This is the rear half of the beam inside each rubber track of a 390 kg crawler; 120 are needed a year. Measured back from its joint with the front half and up from the floor, it carries a roller axle at 92 and 105, held by an M12 bolt at each end, with the roller's stack clamped between walls 131.3 apart. An 80 mm square cross tube meets its inboard side, centred at 62 and 175, and a 16 mm drive bracket lies flat against that side behind the tube. The rear end takes an 8 mm closing plate, and sprocket teeth sweep from 197 onwards. The belt is 150 wide, and its guide horns pass overhead with their tips at 239. One roller may carry 2 kN, in wet grit.

The beam must straddle a roller, stay inside the belt and offer flat sides for welding. A channel open downwards does all three, and the roller drops in from below. I laser-cut it from 6.35 mm S235 and fold it twice, with 8 mm inside radii. That makes it 144 wide outside, 3 mm inside the belt's edge on each side.

The top is at 228, which leaves 11 mm under the horns. The flanks reach down to 86, 19 below the axle. They are nearly as deep as the web is wide, so the second fold needs a gooseneck punch. A 13 mm hole in each flank takes the axle bolt; 2 kN over two walls gives 2,000 / (2 × 12 × 6.35) = 13 MPa of bearing stress.

The length is 180, so with its closing plate the beam ends 9 mm short of the teeth. Tumbling breaks the edges, and paint follows after welding.

The part in FreeCAD (millimetres):

```python
"""Track frame rear. x runs to the rear and is 38 at the joint with the front half; z counts up from the floor."""

import FreeCAD as App
import Part
from FreeCAD import Vector

T6 = 6.35
CLEAR = {3: 3.4, 4: 4.5, 5: 5.5, 6: 6.6, 8: 9, 10: 11, 12: 13, 16: 17}  # clearance holes
BELT_T = 20
TREAD_H = 15
ROLLER_R = 70
ROLLER_X, ROLLER_Z = (-180, -15, 130), ROLLER_R + BELT_T + TREAD_H
FRAME_W, FRAME_TOP, FRAME_FOOT, FRAME_BEND = 144, 228, 86, 8
FRAME_SEAM = 38
FRAME_REAR = 218


def rounded_block(half, top, radius):
    """A block over the length of the frame, with its two long top edges rounded."""
    block = Part.makeBox(FRAME_REAR - FRAME_SEAM, 2 * half, top - FRAME_FOOT, Vector(FRAME_SEAM, -half, FRAME_FOOT))
    edges = [
        e for e in block.Edges
        if abs(e.CenterOfMass.z - top) < 1e-3 and abs(abs(e.CenterOfMass.y) - half) < 1e-3
    ]
    return block.makeFillet(radius, edges)


half = FRAME_W / 2
frame = rounded_block(half, FRAME_TOP, FRAME_BEND + T6)
frame = frame.cut(rounded_block(half - T6, FRAME_TOP - T6, FRAME_BEND))
frame = frame.cut(Part.makeCylinder(CLEAR[12] / 2, 2 * FRAME_W, Vector(ROLLER_X[2], -FRAME_W, ROLLER_Z), Vector(0, 1, 0)))

result = frame
Part.show(result)
```
